A toy drone's nose camera is aimed by finger, from level to straight down, and sits in a housing split down its middle; this is the right half, 300,000 a year. Distances are from the tilt axis and the split plane. The other half has two pegs, 1.3 mm thick and 2 mm long, both 3.6 mm from the axis, one straight back and one 105° round from it, upward. The camera module is 8 × 8 × 3.4 mm with a 5 mm barrel 1.6 mm long; its back lies 3.4 mm ahead of the axis, and a flat cable 6 mm wide leaves to the rear and below. An O-ring 4 × 1, 7.8 mm from the split, is pinched in the body and must hold the aim by friction. The bay's cheeks stand 7.3 mm from the split. Its rear wall is 6.6 mm behind the axis, and its roof at the front is 6.5 mm above the axis.

The half is a shell, 7 mm deep with 1.2 mm walls, moulded in ABS so that it can be bonded to its partner. Its back is round about the tilt axis at 6 mm radius, and so turns past the rear wall with 0.6 mm to spare. Further forward, top and bottom stand 6.5 mm from the axis: the top meets the roof when the camera is level, and the bottom meets the rear wall when it looks straight down.

A stub of 4.0 mm diameter, 2.3 mm long, carries the O-ring. It is cored with a 1.6 mm hole, which avoids a thick lump of plastic that would sink.

Two sockets, 1.4 mm wide and 5.8 mm deep, take the other half's pegs and line up the lens hole, half of which is cut in each piece. That hole is 5.1 mm for the 5 mm barrel, and the face stands 0.1 mm ahead of the lens. A rib inside ends 0.05 mm from the module's side and centres it. Half of a slot, 1.4 mm high and 6.8 mm wide in all, lets the cable out below the rear.

For the pegs alone, holes 2.5 mm deep would do. But below them the posts round the two sockets would be solid, 3.6 mm thick or three times the wall, and the back and top would sink there. Both holes therefore run on to 5.8 mm, level with the inside of the side wall, which brings the thickest place down to about 2 mm. That is still more than the wall, so a faint sink may remain.

CAD program (build123d, mm):

```python
"""Camera housing right."""

from functools import cache
from math import cos, radians, sin, tan
from build123d import *

DRAFT = 1.0
RIB_DRAFT = 0.6
CAMERA_W, CAMERA_BACK, CAMERA_HALF, CAMERA_FACE, CAMERA_WALL = 14.0, 6.0, 6.5, 8.5, 1.2
STUB_D, STUB_L = 4.0, 2.3
SENSOR_W = 8.0
SENSOR_T = 3.4
BARREL_D = 5.0
SENSOR_BACK = 3.4  # ahead of the tilt axis
CAMERA_PEGS, PEG_AT = (0, 105), 3.6  # degrees from straight back, and from the tilt axis
FLEX_SLOT = -50  # degrees from straight back
FLEX_NECK = 6  # a camera's flex widens to its socket's 10.5 only for its last 5


def polar(at, radius, angle):
    return (at[0] + radius * cos(radians(angle)), at[1] + radius * sin(radians(angle)))


def inset(points, by):
    """An anticlockwise polygon with its edges moved inward, all alike or each by its own amount."""
    count, moved = len(points), []
    by = by if isinstance(by, list) else [by] * count
    normals = [Vector(a[1] - b[1], b[0] - a[0]).normalized() for a, b in zip(points, [*points[1:], points[0]])]
    for k, (x, y) in enumerate(points):
        m, n = normals[k - 1], normals[k]
        cross = m.X * n.Y - m.Y * n.X
        moved.append((x + (by[k - 1] * n.Y - by[k] * m.Y) / cross, y + (by[k] * m.X - by[k - 1] * n.X) / cross))
    return moved


def stack(*levels):
    """A faceted solid through polygons, each given as (points, z)."""
    return Solid.make_loft([Wire.make_polygon([(x, y, z) for x, y in points]) for points, z in levels], ruled=True)


def slab(points, root, tip, draft=DRAFT):
    """A polygon at the level root that narrows toward the level tip."""
    return stack((points, root), (inset(points, abs(tip - root) * tan(radians(draft))), tip))


def rib(x0, x1, y0, y1, root, tip, draft=RIB_DRAFT):
    """A block with these sizes at its tip, which widens toward its root."""
    (x0, x1), (y0, y1) = sorted((x0, x1)), sorted((y0, y1))
    return slab([(x0, y0), (x1, y0), (x1, y1), (x0, y1)], tip, root, -draft)


def post(at, d, root, tip, draft=RIB_DRAFT):
    """A round post or core pin of diameter d at its tip, which widens toward its root."""
    plane, height = Plane((at[0], at[1], root), z_dir=(0, 0, tip - root)), abs(tip - root)
    return Solid.make_cone(d / 2 + height * tan(radians(draft)), d / 2, height, plane) if draft else Solid.make_cylinder(d / 2, height, plane)


def camera_profile(z, depth=0.0):
    with BuildSketch(Plane.XY.offset(z)) as profile:
        back, half, face = CAMERA_BACK - depth, CAMERA_HALF - depth, CAMERA_FACE - depth
        with BuildLine():
            ThreePointArc((0, -back), (back, 0), (0, back))
            Polyline((0, back), (-5, half), (-face, half), (-face, -half), (-5, -half), (0, -back))
        make_face()
        fillet(profile.vertices().group_by(Axis.X)[0], 1.5 - depth)
    return profile.sketch


def lens_hole():
    return Solid.make_cylinder(BARREL_D / 2 + 0.05, 2.5, Plane((-CAMERA_FACE - 1, 0, 0), z_dir=(1, 0, 0)))


def flex_slot():
    return Rot(Z=FLEX_SLOT) * rib(4.4, 7, -0.7, 0.7, 0, FLEX_NECK / 2 + 0.4)


def camera_half(pegged):
    """Half of the tilting housing. Its z runs along the tilt axis from the seam; the lens looks to -x and +y is up."""
    side = CAMERA_W / 2
    with BuildPart() as half:
        extrude(camera_profile(0), side, taper=RIB_DRAFT)
        chamfer(half.edges().group_by(Axis.Z)[-1], 0.4)
        extrude(camera_profile(0, CAMERA_WALL), side - CAMERA_WALL, taper=RIB_DRAFT, mode=Mode.SUBTRACT)
        add(post((0, 0), STUB_D, side, side + STUB_L, 0))
        add(post((0, 0), 1.6, side - CAMERA_WALL, side + STUB_L - CAMERA_WALL, 0), mode=Mode.SUBTRACT)
        add(rib(-SENSOR_BACK - SENSOR_T, -SENSOR_BACK, -0.6, 0.6, side - CAMERA_WALL, SENSOR_W / 2 + 0.05, 0))
        pegs = [polar((0, 0), PEG_AT, angle) for angle in CAMERA_PEGS]
        add([post(at, 3.6, side - CAMERA_WALL, 0) for at in pegs])
        add([Rot(Z=angle) * rib(PEG_AT, CAMERA_BACK - 0.6, -1.7, 1.7, side - CAMERA_WALL, 0) for angle in CAMERA_PEGS])
        if pegged:
            add([post(at, 1.3, 0, -2, 0) for at in pegs])
        else:
            add([post(at, 1.4, 0, side - CAMERA_WALL, 0) for at in pegs], mode=Mode.SUBTRACT)  # deeper than the pegs need, to core the posts
        add([lens_hole(), flex_slot()], mode=Mode.SUBTRACT)
    return half.part


@cache
def make_camera_right():
    return mirror(camera_half(False), Plane.XY)


result = make_camera_right()
```
